Needed 20,000 times a year, this part carries the glass front of an outdoor car charger, snaps onto the housing, squeezes a 3 mm sponge gasket to 2 mm with about 60 N, and comes off once a 3 mm screw from below (z 100) is out. From the outline's centre on the wall (221×150, edge radii 560 and 320, corners 18), the housing has a rim at z 95, a tongue 2.8 inside the outline up to z 105.5, and 16 mm barbs at x ±44 and y ±22 that reach to 2 inside and catch at z 99. The two barbs at the top are square hooks; beside them, at x ±32, ribs under the housing's top wall end at y 67.9 and need backing from this part, so that a load on the wall can't press the hooks out. A card reader, 1.6 thick and 40 wide, stands in guides in the housing at (99, −10) up to z 94, and this part keeps it in. Glass is taped on at z 111 inside a 2.5 mm plated rim; a 165×103 display centred at y −2 ends flush there, its retainer screwed at (±89, ±12), z 102; a circuit board is screwed at x 22 and 62, y ±58.5, z 92; a 3.6 mm lamp shows at (76, 53).

One moulding in flame-retardant polycarbonate joins plate, skirt, gasket groove and bosses, so glass, display and seal all refer to the same piece.

The plate is 2.5 mm thick, with an opening that leaves the display 0.4 mm of room on each side. The groove's floor lies at z 107.5, 2 mm from the tongue, which squeezes the sponge by a third. The skirt stops at z 95.3. That leaves 0.3 mm of overtravel for the barbs to snap in, after which the gasket pushes the cover back onto them.

The eight clip pockets run through to the front, where blades in the mould form them without slides; the rim and tape hide the openings. Bosses 6.6 mm across reach back to the retainer and the circuit board. The retainer's pilot holes continue 1.3 mm into the plate, because those bosses are only 6.5 mm long and the 3 × 8 screws reach further. The flared boss round the locking screw takes the one slide.

CAD program (FreeCAD, mm):

```python
"""Cover frame."""

import FreeCAD as App
import Part
from FreeCAD import Vector
from math import radians, sqrt, tan

WIDTH, HEIGHT, DEPTH = 221, 150, 115
TOP_R, SIDE_R, CORNER_R = 560, 320, 18
SEAM_Z = 95
WALL = 3
SKIRT_OUT = 0.25
SKIRT_IN = 2.55
GROOVE_Z = 107.5
GROOVE_IN = 6.2
RIB_Z = 104
CLIP_X = 44
CLIP_Y = 22
CLIP_W = 16
CLIP_Z = 99
CLIP_TIP = 2
STAY_X, STAY_Y, STAY_L, STAY_PLAY = 32, 67.9, 8, 0.15  # beside each hook the top wall bears on a stay of the cover
SKIRT_Z = SEAM_Z + 0.3  # overtravel for the clips; the gasket pushes the cover back onto them
SKIRT_BEVEL = 0.7  # fills the corner at the skirt's root
LOCK_Z, LOCK_Y, BUMP_H = 100, -74.2, 3  # cover screw and its boss
RIM_W, RIM_Z = 2.5, 109.5
GLASS_T = 3
TAPE_T = 1
PLATE_T = 2.5
FACE_Z = DEPTH - GLASS_T - TAPE_T
PLATE_Z = FACE_Z - PLATE_T
LAMP = (76, 53)
LAMP_D = 3.6
DISPLAY = (165, 103)
DISPLAY_Y = -2
DISPLAY_ROOM = 0.4
RETAINER_Z = 102
RETAINER_SCREWS = [(x, y) for x in (-89, 89) for y in (-12, 12)]
BOARD_T, BOSS_D, PILOT_D, CLEAR_D = 1.6, 6.6, 2.4, 3.4
UI_Z = 92
UI_SCREWS = [(x, y) for x in (22, 62) for y in (-58.5, 58.5)]
READER = (BOARD_T, 40, 64)
READER_AT = (99, -10, 30)


def corner(inset):
    """Start, middle and end of the corner arc that is tangent to the bowed side and to the bowed top."""
    side, crown = Vector(WIDTH / 2 - SIDE_R, 0, 0), Vector(0, HEIGHT / 2 - TOP_R, 0)
    a, b, span = SIDE_R - CORNER_R, TOP_R - CORNER_R, (crown - side).Length
    along, way = (a * a - b * b + span * span) / (2 * span), (crown - side).normalize()
    centre = side + way * along + Vector(-way.y, way.x, 0) * sqrt(a * a - along * along)
    start, end = (centre - side).normalize(), (centre - crown).normalize()
    return [centre + d * (CORNER_R - inset) for d in (start, (start + end).normalize(), end)]


def outline(inset, z):
    """The bowed outline, drawn in by inset."""
    arc = corner(inset)
    right = [Vector(p.x, -p.y, z) for p in arc[::-1]] + [Vector(WIDTH / 2 - inset, 0, z)] + [Vector(p.x, p.y, z) for p in arc]
    left = [Vector(-p.x, p.y, z) for p in right[::-1]]
    points = right + [Vector(0, HEIGHT / 2 - inset, z)] + left + [Vector(0, inset - HEIGHT / 2, z), right[0]]
    return Part.Wire([Part.Arc(*points[i:i + 3]).toShape() for i in range(0, 16, 2)])


def slab(*rows):
    """A solid through outlines, each given as (inset, z)."""
    return Part.makeLoft([outline(*row) for row in rows], True, True)


def bosses(places, root, tip):
    """Drafted bosses from the face at root up from tip, cored to that face."""
    made = []
    height = root - tip
    for x, y in places:
        base = Vector(x, y, tip)
        boss = Part.makeCone(BOSS_D / 2, BOSS_D / 2 + height * tan(radians(0.7)), height, base)
        pilot = Part.makeCone(PILOT_D / 2, PILOT_D / 2 - height * tan(radians(0.5)), height, base)
        made.append(boss.cut(pilot))
    return made


def rib(x, y, length, width, root, tip, draft=0.7):
    """A drafted block, length by width at its tip."""
    grow = 2 * abs(tip - root) * tan(radians(draft))
    wires = []
    for g, z in ((grow, root), (0, tip)):
        dx, dy = (length + g) / 2, (width + g) / 2
        corners = [Vector(x + i * dx, y + j * dy, z) for i, j in ((-1, -1), (1, -1), (1, 1), (-1, 1), (-1, -1))]
        wires.append(Part.makePolygon(corners))
    return Part.makeLoft(wires, True, True)


def clip_pockets():
    """Cored from the front, outside the gasket, by blades that shut off at 3 degrees; rim and tape hide them."""
    outer = slab((CLIP_TIP - 0.05, CLIP_Z), (CLIP_TIP - 0.16, FACE_Z))
    inner = slab((SKIRT_IN + 0.1, CLIP_Z), (SKIRT_IN + 0.8, FACE_Z))
    band = outer.cut(inner)
    width = CLIP_W + 0.6
    blades = [rib(s * CLIP_X, 0, width, HEIGHT, DEPTH, SEAM_Z, 3) for s in (-1, 1)]
    blades += [rib(0, s * CLIP_Y, WIDTH, width, DEPTH, SEAM_Z, 3) for s in (-1, 1)]
    pockets = []
    for blade in blades:
        pockets += band.common(blade).Solids
    return pockets


def stays():
    """Two ribs with a lead-in that back the housing's top wall, so that a load on it can't press the hooks out of their pockets."""
    tip, y = CLIP_Z - 0.5, STAY_Y - STAY_PLAY
    stay = rib(STAY_X, y - STAY_L / 2, 2, STAY_L, PLATE_Z, tip)
    x, y_out = STAY_X - 2, y + 2.5 * tan(radians(0.7))
    lead_in = Part.Face(Part.makePolygon([
        Vector(x, y - 1.5, tip),
        Vector(x, y_out, tip),
        Vector(x, y_out, tip + 2.5),
        Vector(x, y - 1.5, tip),
    ])).extrude(Vector(4, 0, 0))
    stay = stay.cut(lead_in)
    return [stay, stay.mirror(Vector(0, 0, 0), Vector(1, 0, 0))]


def lock_ellipse(y, rx, rz):
    """An ellipse round the axis of the cover screw."""
    centre = Vector(0, y, LOCK_Z)
    return Part.Wire([Part.Ellipse(centre + Vector(rx, 0, 0), centre + Vector(0, 0, rz), centre).toShape()])


frame = slab((SKIRT_OUT, SEAM_Z), (SKIRT_OUT + 0.15, RIM_Z))
frame = frame.fuse(slab((RIM_W + 0.1, RIM_Z), (RIM_W + 0.15, FACE_Z)))
# flared boss round the cover screw
flare = Part.makeLoft([lock_ellipse(LOCK_Y + 0.3, 17, 9), lock_ellipse(-HEIGHT / 2 - BUMP_H, 4.6, 4.3)], True, False)
frame = frame.fuse(flare).removeSplitter()
frame = frame.cut(Part.makeBox(WIDTH, 2 * HEIGHT, 20, Vector(-WIDTH / 2, -HEIGHT, SKIRT_Z - 20)))
frame = frame.cut(slab((SKIRT_IN, SEAM_Z), (SKIRT_IN + 0.15, GROOVE_Z - SKIRT_BEVEL), (SKIRT_IN + 0.15 + SKIRT_BEVEL, GROOVE_Z)))
frame = frame.fuse(slab((GROOVE_IN + 0.1, RIB_Z), (GROOVE_IN, GROOVE_Z))).removeSplitter()  # inner wall of the gasket's groove
frame = frame.cut(slab((GROOVE_IN + 1.5, RIB_Z), (GROOVE_IN + 1.6, PLATE_Z)))

details = stays()
for s in (-1, 1):  # display pocket
    details.append(rib(s * (DISPLAY[0] / 2 + DISPLAY_ROOM + 1), DISPLAY_Y, 1.5, 36, PLATE_Z, RIB_Z))
    details.append(rib(-20, DISPLAY_Y + s * (DISPLAY[1] / 2 + DISPLAY_ROOM + 1), 60, 1.5, PLATE_Z, RIB_Z))
details.append(rib(READER_AT[0], READER_AT[1], 6, 1.5, PLATE_Z, READER_AT[2] + READER[2] + 0.7))  # keeps the reader in
details += bosses(RETAINER_SCREWS, PLATE_Z, RETAINER_Z)
details += bosses(UI_SCREWS, PLATE_Z, UI_Z)
frame = frame.fuse(details).removeSplitter()

cuts = [Part.makeCylinder(PILOT_D / 2, 1.3, Vector(x, y, PLATE_Z)) for x, y in RETAINER_SCREWS]
window_w, window_h = DISPLAY[0] + 2 * DISPLAY_ROOM, DISPLAY[1] + 2 * DISPLAY_ROOM
cuts.append(Part.makeBox(window_w, window_h, PLATE_T, Vector(-window_w / 2, DISPLAY_Y - window_h / 2, PLATE_Z)))
cuts.append(Part.makeCylinder(LAMP_D / 2 + 0.1, PLATE_T, Vector(LAMP[0], LAMP[1], PLATE_Z)))
frame = frame.cut(cuts)
frame = frame.cut(clip_pockets())

lock = Vector(0, LOCK_Y, LOCK_Z)
frame = frame.cut(Part.makeCylinder(3.3, 2 * BUMP_H, lock, Vector(0, -1, 0)))
frame = frame.cut(Part.makeCylinder(CLEAR_D / 2, WALL, lock, Vector(0, 1, 0)))

result = frame.removeSplitter()
Part.show(result)
```
